- Shows a team's name at the back of a small digging rover, to people standing behind it.
- Lettering field: at least 350 mm wide and 110 mm high, light in colour.
- It sits on a level crossbar 16 mm wide, 464 mm above the floor, with two 4.5 mm holes 150 mm each side of the middle.
- An emergency stop button, 60 mm across and facing up, stands to the left, its near edge 210 mm from the middle. Its centre is 30 mm ahead of the crossbar's, and its top is 411 mm above the floor. A hand must be able to hit it.
- Batteries below reach 230 mm above the floor and are lifted out upward at times.
- The rover is close to its mass limit. One needed.

People look down on a board that hangs below 464 mm, so the face should tilt up a little. I fold one sheet over the crossbar like a saddle. The rear panel is 135 mm long and leans 15° from upright, facing back and up. An 18 mm flat lies on the 16 mm bar, and a 46° flap goes down in front.

The width is 360 mm: 350 mm for the lettering and 5 mm at each side. This leaves 30 mm beside the button. A board 410 mm wide would stop only 5 mm short of it. That is too close: a palm 90 mm wide, centred on the button, would reach 10 mm in over the board, whose end stands about 30 mm higher than the button there. At 360 mm the palm passes the board with 15 mm to spare. The corners are rounded to 5 mm and all edges deburred, for hands that miss the button. The lower edge is at 334 mm, well above the batteries, and two M4 screws free the board when they have to come out.

The sheet is 1 mm 5052, about 0.24 kg; the two folds make it stiff enough over this width. 5052 bends without cracking at the 1.5 mm inside radius. Laser cutting and two folds need no tooling, and white paint gives the ground for the letters.

The part in CadQuery (millimetres):

```python
"""Placard. The origin is in the middle of the crossbar's top, 464 above the floor; x points to the rover's front, y to its left and z up."""

import cadquery as cq

CLEAR = {3: 3.4, 4: 4.5, 5: 5.5, 6: 6.6, 8: 9, 10: 11}  # clearance holes, ISO 273 medium
HOOP_WIDE = 16
PLACARD_SCREW_Y = 150
PLACARD_WIDE, PLACARD_T, PLACARD_FACE, PLACARD_FLAP = 360, 1, (-44, -130), (72, -66)  # lower edges (x, z), from the middle of the crossbar's top
PLACARD_R = 5  # outer corners; all edges are deburred
BEND = {1: 1.5, 2: 3, 2.5: 3, 3: 4, 4: 5}  # inside radius by thickness


def strip(points, thickness, radius=None):
    """The section of a bent sheet: points follow one face, and the sheet lies to their left."""
    radius = radius or BEND[thickness]
    face = [cq.Vector(*p) for p in points]
    along = [(b - a).normalized() for a, b in zip(face, face[1:])]
    lefts = [cq.Vector(-d.y, d.x) for d in along]
    corners = list(zip(lefts[:1] + lefts, lefts + lefts[-1:]))
    back = [p + (a + b) * (thickness / (1 + a.dot(b))) for p, (a, b) in zip(face, corners)]
    section = cq.Sketch().polygon(face + back[::-1] + face[:1])
    for p, q, (a, b) in list(zip(face, back, corners))[1:-1]:
        inner, outer = (q, p) if a.cross(b).z > 0 else (p, q)
        for corner, r in ((inner, radius), (outer, radius + thickness)):
            section = section.vertices(cq.selectors.NearestToPointSelector(corner.toTuple())).fillet(r).reset()
    return section


def both(value):
    return (-value, value)


ridge = HOOP_WIDE / 2 + 1
placard = (
    cq.Workplane("XZ", origin=(0, PLACARD_WIDE / 2, 0))
    .placeSketch(strip([PLACARD_FACE, (-ridge, 0), (ridge, 0), PLACARD_FLAP], PLACARD_T))
    .extrude(PLACARD_WIDE)
    .edges()
    .filter(lambda e: abs(e.Length() - PLACARD_T) < 0.01)
    .fillet(PLACARD_R)  # the shortest edges, through the sheet at its four corners
    .copyWorkplane(cq.Workplane("XY", origin=(0, 0, PLACARD_T)))
    .pushPoints([(0, y) for y in both(PLACARD_SCREW_Y)])
    .hole(CLEAR[4], PLACARD_T)
)

result = placard
```
